The last stage of a robot's tool rotation needs a toothed wheel that turns 3.4 times slower than a 20-tooth pinion with flanges on both sides, on an HTD 5M belt 25 mm wide, at up to 250 rpm and 24 N m. Its hub ends in a 40 mm journal with eight M3 threads on a 33 mm circle in the top face, which is height zero; the belt's middle is at 15, a 25 mm shaft slides through the centre, and the wheel must also press a shim, 40 × 46 mm with its top at −7.5, onto the bearing's inner ring. The arm's side walls are 56 mm from the axis, the wheel comes in through the arm's open end, and 150 a year are made.

3.4 × 20 gives 68 teeth, 107 mm over the tips, which just fits between the walls. I turn the wheel from 6061, mill the grooves and anodise it. A flange with the usual 2 mm overhang would be 111 mm across and nearly touch the walls, so I stop it at 109. It sits under the teeth only; the pinion's flanges hold the belt from above.

The toothed face is 26 mm high. A 90 mm dish takes out the middle and leaves a 10 mm web, so M3 × 16 screws reach the hub. Eight at 2 kN hold 8 × 2,000 × 0.15 × 0.0165 = 40 N m by friction, against 24.

Below the web, a collar 46 mm outside slips over the 40 mm journal. It centres the wheel and ends at −7.5, so the same screws that drive the wheel also clamp the shim and preload the bearings. The bore is 26 mm, clear of the shaft.

The part in FreeCAD (millimetres):

```python
"""Roll wheel. Its levels count from the arm's underside, so the hub's top face, height zero in the text, is at z = 16; YOKE_UPPER and SECOND_Z count from the arm's floor, 8 mm higher."""

import math
import FreeCAD as App
import Part
from FreeCAD import Vector

LEAD_IN = 0.5
CLEARANCE = {3: 3.4}  # screws go in with medium threadlocker


def circle(d, count):
    return [(d / 2 * math.cos(a), d / 2 * math.sin(a)) for a in (2 * math.pi * k / count for k in range(count))]


BELT_PITCH = 5
BELT_LAND = 0.57
# the pulley groove of JB/T 7512.2: round bottom, flared flanks, tip radii
GROOVE_DEPTH = 2.16
GROOVE_RADIUS = 1.55
GROOVE_FLARE = 7
GROOVE_TIP = 0.48
WIDE = 25
FACE_PLAY = 2
RIM_T = 1.5
RIM_OVER = 2
SECOND_BELT = {"driver": 20, "driven": 68, "teeth": 146}  # idler to roll hub


def pitch_radius(teeth):
    return teeth * BELT_PITCH / (2 * math.pi)


def tip_diameter(teeth):
    return round(2 * (pitch_radius(teeth) - BELT_LAND), 2)


def rim_diameter(teeth):
    """Diameter of a flange with the usual overhang. Here it only makes the grooves' cutting ring wide enough; this wheel's own flange is WHEEL_RIM."""
    return round(tip_diameter(teeth) + 2 * RIM_OVER)


def half_groove(teeth):
    """One side of a groove that lies on +x: the flank's two ends, the centre of the tip radius, and that radius's end on the tip circle."""
    tip, flare = tip_diameter(teeth) / 2, math.radians(GROOVE_FLARE)
    along = Vector(math.cos(flare), math.sin(flare), 0)
    across = Vector(-math.sin(flare), math.cos(flare), 0)
    centre = Vector(tip - GROOVE_DEPTH + GROOVE_RADIUS, 0, 0)
    start = centre + across * (GROOVE_RADIUS + GROOVE_TIP)
    corner = start + along * (math.sqrt((tip - GROOVE_TIP) ** 2 - start.dot(across) ** 2) - start.dot(along))
    low = centre + across * GROOVE_RADIUS
    high = corner - across * GROOVE_TIP
    land = corner * (tip / corner.Length)
    return low, high, corner, land


def belt_run(belt):
    """Distance between the axes, and the angle at which the runs spread."""
    r1, r2, span = pitch_radius(belt["driver"]), pitch_radius(belt["driven"]), 100
    for _ in range(30):
        spread = math.asin((r2 - r1) / span)
        span = (belt["teeth"] * BELT_PITCH - math.pi * (r1 + r2) - 2 * spread * (r2 - r1)) / (2 * math.cos(spread))
    return round(span, 2), spread


def mesh_angle(belt):
    """Where a groove of the driven wheel stands, from the line between the axes."""
    span, spread = belt_run(belt)
    return 90 + math.degrees(spread + span * math.cos(spread) / pitch_radius(belt["driven"]))


HUB_BEARING_BORE = 40
IDLER_BEARING_WIDTH = 6
DECK = 8
YOKE_LEDGE = 1.5
PINION_L = 31  # over its hubs, which the bearings' inner rings clamp
YOKE_UPPER = YOKE_LEDGE + IDLER_BEARING_WIDTH + PINION_L
SECOND_Z = YOKE_UPPER - PINION_L / 2
HUB_SHOULDER = 46
HUB_BORE = 26
HUB_PCD = 33
HUB_COUNT = 8
HUB_NOSE = 8
HUB_SHIM = 0.5  # the shim is picked to preload the bearings
HUB_TOP = DECK + HUB_NOSE
WHEEL_TEETH = SECOND_BELT["driven"]
WHEEL_LOW = DECK + SECOND_Z - (WIDE + FACE_PLAY) / 2
WHEEL_TOP = DECK + SECOND_Z + WIDE / 2
WHEEL_PHASE = mesh_angle(SECOND_BELT)
WHEEL_RIM = 109
WHEEL_DISH = 90
WHEEL_WEB = 8
DISH_FILLET = 1


def tooth_plan(teeth, phase):
    """The outline of an HTD 5M wheel with a groove at the angle phase."""
    low, high, corner, land = half_groove(teeth)
    tip, step = tip_diameter(teeth) / 2, 360 / teeth
    half = math.radians(step / 2)

    def other(p):
        return Vector(p.x, -p.y, 0)

    bend = corner + ((high + land) / 2 - corner).normalize() * GROOVE_TIP
    next_land = App.Rotation(Vector(0, 0, 1), step).multVec(other(land))
    pitch = [
        Part.Arc(other(land), other(bend), other(high)).toShape(),
        Part.LineSegment(other(high), other(low)).toShape(),
        Part.Arc(other(low), Vector(tip - GROOVE_DEPTH, 0, 0), low).toShape(),
        Part.LineSegment(low, high).toShape(),
        Part.Arc(high, bend, land).toShape(),
        Part.Arc(land, Vector(tip * math.cos(half), tip * math.sin(half), 0), next_land).toShape(),
    ]
    edges = [edge.rotated(Vector(0, 0, 0), Vector(0, 0, 1), phase + k * step) for k in range(teeth) for edge in pitch]
    return Part.Face(Part.Wire(edges))


# turned section, from the dish's floor round to its wall
floor = HUB_TOP + WHEEL_WEB + 2
nose = DECK + HUB_SHIM
bore, seat, shoulder = HUB_BORE / 2, HUB_BEARING_BORE / 2, HUB_SHOULDER / 2
rim, dish = WHEEL_RIM / 2, WHEEL_DISH / 2
corners = [
    (dish - DISH_FILLET, floor),
    (bore + LEAD_IN, floor),
    (bore, floor - LEAD_IN),
    (bore, HUB_TOP),
    (seat, HUB_TOP),
    (seat, nose + LEAD_IN),
    (seat + LEAD_IN, nose),
    (shoulder - LEAD_IN, nose),
    (shoulder, nose + LEAD_IN),
    (shoulder, WHEEL_LOW - RIM_T),
    (rim, WHEEL_LOW - RIM_T),
    (rim, WHEEL_TOP),
    (dish, WHEEL_TOP),
    (dish, floor + DISH_FILLET),
]
points = [Vector(r, 0, z) for r, z in corners]
bulge = DISH_FILLET * math.sqrt(0.5)
middle = Vector(dish - DISH_FILLET + bulge, 0, floor + DISH_FILLET - bulge)
fillet = Part.Arc(points[-1], middle, points[0]).toShape()
section = Part.Face(Part.Wire(Part.makePolygon(points).Edges + [fillet]))
wheel = section.revolve(Vector(0, 0, 0), Vector(0, 0, 1), 360)

# belt grooves
height = WHEEL_TOP - WHEEL_LOW
teeth = tooth_plan(WHEEL_TEETH, WHEEL_PHASE).extrude(Vector(0, 0, height))
teeth.translate(Vector(0, 0, WHEEL_LOW))
grooves = Part.makeCylinder(rim_diameter(WHEEL_TEETH) / 2 + 1, height, Vector(0, 0, WHEEL_LOW)).cut(teeth)
wheel = wheel.cut(grooves)

# screw holes through the web
holes = [Part.makeCylinder(CLEARANCE[3] / 2, WHEEL_WEB + 4, Vector(x, y, HUB_TOP - 1)) for x, y in circle(HUB_PCD, HUB_COUNT)]
result = wheel.cut(holes)

Part.show(result)
```
